Each of a press brake's two hydraulic cylinders stands in front of a steel upright. This part joins the two. 600 are needed a year.

Datum: middle of the barrel's flat back, at its lower end; x sideways, z up.

- Barrel: its back is 210 mm wide and 455 high, with eight M20 threads, 35 deep, at x ±75 and z 75, 135, 295 and 355. A tongue across the full width stands out 15 mm, from z 165.05 to 265.
- Upright: a 38.1 mm plate of weldable S355, centred on x = 0. Its front edge is straight from z 0 to 415 and can be cut back to suit.
- Load: the barrel is pushed up with 503 kN, on an axis 105 mm before its back, in each of 2 million strokes.
- Both cylinders must stand parallel, although the frame distorts when it is welded.

503 kN has to pass from a wide barrel into the edge of a 38.1 mm plate. I flame-cut the flange from S355 and weld it across that edge. A seam welded through along 415 mm sees 503,000 / (38.1 x 415) = 32 N/mm2 in shear. The load's axis lies 105 + 36 = 141 mm before the seam, so bending adds 503,000 x 141 / (38.1 x 415² / 6) = 65 N/mm2 at its ends, as tension at the lower one. Welded through and ground at its ends, such a seam endures about 80 N/mm2 over 2 million strokes, so the ends must be ground.

A groove takes the barrel's tongue, whose top bears with 503,000 / (210 x 15) = 160 N/mm2. The bolts therefore carry no thrust and their holes can be 22 mm. They only hold the barrel against tipping, about 503 kN x 0.1125 m = 57 kN m. At x ±75 their heads stay 41 mm clear of the upright.

The groove is 15.5 mm deep, so the tongue doesn't touch its floor and the barrel's back lies flat. At 36 mm thickness, 20.5 mm remain behind it.

Face and groove are milled after welding and stress relief. Milled earlier, they would move with the frame and the cylinders would no longer be parallel.

The model, in CadQuery:

```python
"""Cylinder flange."""

import cadquery as cq

SIDES = (-1, 1)
BARREL = 210
BARREL_H = 455
FLANGE_T = 36
CYL_BOLTS = [(s * 75, z) for s in SIDES for z in (75, 135, 295, 355)]
TONGUE_Z = (165, 265)
TONGUE_T = 15


def make_cylinder_flange():
    groove_depth = TONGUE_T + 0.5
    # The XZ workplane faces -Y, so extrusions run from the front face into the flange
    return (
        cq.Workplane("XZ")
        .rect(BARREL, BARREL_H)
        .extrude(FLANGE_T)
        .translate((0, 0, BARREL_H / 2))
        .cut(
            cq.Workplane("XZ")
            .center(0, sum(TONGUE_Z) / 2)
            .rect(BARREL, TONGUE_Z[1] - TONGUE_Z[0])
            .extrude(groove_depth)
        )
        .cut(
            cq.Workplane("XZ")
            .pushPoints(CYL_BOLTS)
            .circle(22 / 2)
            .extrude(FLANGE_T)
        )
    )


result = make_cylinder_flange()
```
